Turns a switch shaft from the handle outside a sealed box, and locks the cover. It stays with the cover when that lifts off. Datum: shaft axis, cover's top z = 0; angles from +x, anticlockwise.
- Torque 2.5 N m.
- Shaft: steel, 6 mm square, one corner cut off 2.6 mm from the axis, which points to 265° at OFF; ends at z = 0. It must engage one way only, blind.
- Collar: bearing bore 14.3 mm from z = -3, narrowing to 14.2 at the seal; ceiling at z = 6, then an 11.4 mm hole up to z = 9. Its lower end must hold the coupling in.
- O-ring 11 x 2 mm in that bore.
- Handle: from z = 9, socket's end at z = 24; a 3.5 x 16 mm screw seated at z = 28. One way only.
- Switch's ledge: underside at z = -10.6, hole 17.7 mm with two 37° slots to radius 11.5, at 165° and 345°. At OFF the coupling must be caught; turned 25° anticlockwise it must lift out. A moving part lies below z = -15.5.
- IP65; 50,000 a year.

The steel shaft sits among live parts and the handle's screw is outside, so the link between them must insulate. It is moulded in glass-filled flame-retardant polyamide, with a 2 mm web between the shaft's cavity and the screw's pilot.

From below it steps down: a 16.8 mm sleeve whose shoulder catches under the collar, a 14.1 mm bearing, then an 11 mm neck for the O-ring. The ring has 1.6 mm of room, a 20% squeeze. A straight pull along the axis keeps the parting line off that seat.

Two lugs at the foot, 30 degrees wide and 3 mm thick, reach to radius 11. They lie under the ledge at OFF and pass the slots when turned 25 degrees.

The socket copies the shaft's missing corner, and a cone at its mouth finds the shaft. For the handle, flats 8.2 mm apart are set 0.4 mm off centre, so it fits one way. The largest round about the axis that fits between them at the narrow top sees about 36 MPa of shear at 2.5 N m.

The part in build123d (millimetres):

```python
"""Coupling."""

from math import cos, radians, sin, tan
from build123d import *

DRAFT = 0.5
PLAY = 0.2
CUT = Mode.SUBTRACT
HEIGHT = 72
WALL = 3
PLATE_H = 8
DISH_Z = 9
COLLAR_WALL = 2
SEAL_BORE = 14.2
NECK_D = 11
NECK_TOP, HANDLE_SEAT, NECK_FLATS, FLATS_OFFSET = 24, 28, 8.2, 0.4  # unequal flats: the handle fits one way
SEAL_TOP, SEAL_ROOM = PLATE_H - COLLAR_WALL, 2.8
BEARING_D = SEAL_BORE + 2 * (WALL + SEAL_TOP - SEAL_ROOM / 2) * tan(radians(DRAFT))  # the drafted bore at its mouth
DECK_Z = 13
END_T = 2.5
CHAMBER_H = 13
DETENT_H = 12.5
LOWER_Z = DECK_Z + END_T
UPPER_Z = LOWER_Z + CHAMBER_H
DETENT_Z = UPPER_Z + CHAMBER_H
HEAD_Z = DETENT_Z + DETENT_H
FIX_L = 16
FIX_PILOT = 3
SHAFT = 6
KEY_FLAT = 2.6
SHAFT_TOP = 72
SLEEVE_D = 16.8
SLEEVE_Z = HEAD_Z + 3
LUG_ANGLE = 30
LUG_R = 11
LUG_T = 3
CAM_LEAD = 5
CREST = 50  # degrees from OFF to the crest of the switch's detent, from which the lugs are placed
BAR_AT = 90 + CREST


def drafted(z0, z1, size, at=((0, 0),), taper=DRAFT, mode=Mode.ADD):
    """Extrudes a circle (d), a rounded rectangle (l, w, r) or a sketch from z0 to z1, narrowing on its way."""
    with BuildPart() as prism:
        with BuildSketch(Plane.XY.offset(z0)):
            if isinstance(size, Sketch):
                add(size)
            elif isinstance(size, tuple):
                RectangleRounded(*size)
            else:
                Circle(size / 2)
        extrude(amount=z1 - z0)
        if taper:
            draft(prism.faces().filter_by(Plane.XY, reverse=True), Plane((0, 0, z0), z_dir=(0, 0, z1 - z0)), taper)
    with Locations(*at):
        add(prism.part, mode=mode)


def polar(radius, angle):
    return radius * cos(radians(angle)), radius * sin(radians(angle))


def shaft_section(play=0):
    """A square less one corner: the coupling goes on one way only."""
    with BuildSketch() as square:
        Rectangle(SHAFT + play, SHAFT + play, rotation=45)
        with Locations((0, -KEY_FLAT - play / 2)):
            Rectangle(SHAFT, SHAFT, align=(Align.CENTER, Align.MAX), mode=CUT)
    return square.sketch


def wings(hub, radius, start, end):
    """A hub with two opposed sectors between two angles from the lugs' middles at OFF."""
    with BuildSketch() as plan:
        Circle(hub / 2)
        for turn in (BAR_AT, BAR_AT + 180):
            Polygon((0, 0), *[polar(2 * radius, turn + a) for a in (start, (start + end) / 2, end)], align=None)
        Circle(radius, mode=Mode.INTERSECT)
    return plan.sketch


def neck_flats(play=0):
    with BuildSketch() as plan:
        Circle((NECK_D - PLAY + play) / 2)
        with Locations((0, FLATS_OFFSET)):
            Rectangle(2 * NECK_D, NECK_FLATS + play, mode=Mode.INTERSECT)
    return plan.sketch


foot, pilot_end = SLEEVE_Z - HEIGHT, HANDLE_SEAT - FIX_L - 1
with BuildPart() as coupling:
    drafted(foot, -WALL - PLAY, SLEEVE_D)
    drafted(foot, foot + LUG_T, wings(NECK_D, LUG_R, -LUG_ANGLE / 2, LUG_ANGLE / 2))
    drafted(-WALL - PLAY, SEAL_TOP - SEAL_ROOM, BEARING_D - PLAY)
    drafted(SEAL_TOP - SEAL_ROOM, DISH_Z, NECK_D)
    drafted(DISH_Z, NECK_TOP, neck_flats())
    drafted(foot, SHAFT_TOP + 1.5 - HEIGHT, shaft_section(0.45), [Rot(Z=-CAM_LEAD)], mode=CUT)
    drafted(foot, foot + 2, 9.6, taper=40, mode=CUT)  # finds the shaft as the cover goes on
    drafted(foot, pilot_end - 2, 5.2, mode=CUT)
    drafted(NECK_TOP, pilot_end, FIX_PILOT, mode=CUT)

result = coupling.part
```
